- Spans an opening in the floor of an indoor robot's base and carries what stands in it. Each robot has two places, which should share one shape: 80 a year.
- Datum: centre of the opening, x across, y fore and aft.
- It bolts up against a 4 mm chassis plate with M4 threads at (±48, ±51).
- Place one: opening 182 x 78, with a 3.3 kg battery, 180 x 76, standing on the tray. Allow 100 N for jolts.
- Place two: opening 176 x 90, with a circuit board, 170 x 84, on 15 mm spacers. Its M3 screws come down at (±79, ±36) and (0, ±36).
- Castors swivel about (±82, 79), or (±82, -79) in the other place, and their wheels sweep a radius of 40. Between them the head of an M6 cap screw, 10 across, hangs below the chassis plate at x = 0, 62 from the datum. On the opposite side a 40 mm motor hole is centred 80 from the datum.
- It must come down for service with the castors in place.
- 18 mm of free height below.

Nothing here needs a bend, so the tray is a flat plate: S235, laser-cut, tapped and zinc-plated.

The outline is a cross. A 172 x 84 bar carries battery or board, and a 108 x 112 middle reaches past the opening to the four M4 screws. A full 172 x 112 rectangle would come within 23 mm of the castor axes. The cross stays 37 away, so a castor only has to be turned aside. Its edge also ends 4 mm short of the motor hole, and 1 mm short of the M6 screw's head on the other side.

At 3 mm the six M3 threads get six turns, so the board needs no nuts. Strength is no issue: 100 N spread over the battery's 76 mm, midway between screw rows 102 mm apart, gives 1,600 N mm, or about 10 MPa even if the 108 mm middle takes it all.

One pattern of holes serves both places, and the battery simply stands on the unused threads.

CAD program (CadQuery, mm):

```python
"""Service tray."""

import cadquery as cq

CLEAR = {2: 2.4, 2.5: 2.9, 3: 3.4, 4: 4.5, 5: 5.5, 6: 6.6, 8: 9}  # clearance holes


def corners(x, y):
    return [(x, y), (-x, y), (-x, -y), (x, -y)]


TRAY_T = 3
TRAY_SCREWS = corners(48, 51)
POWER_BOARD = (170, 84)
POWER_BOARD_HOLES = corners(79, 36) + [(0, 36), (0, -36)]


def service_tray():
    """Its corners are left out, to pass the castors."""
    return (
        cq.Workplane("XY")
        .rect(POWER_BOARD[0] + 2, POWER_BOARD[1])
        .extrude(TRAY_T)
        .union(cq.Workplane("XY").rect(108, 112).extrude(TRAY_T))
        .edges("|Z")
        .fillet(4)
        .faces(">Z")
        .workplane(origin=(0, 0, TRAY_T))
        .pushPoints(TRAY_SCREWS)
        .hole(CLEAR[4])
        .faces(">Z")
        .workplane(origin=(0, 0, TRAY_T))
        .pushPoints(POWER_BOARD_HOLES)
        .hole(3)
    )


result = service_tray()
```
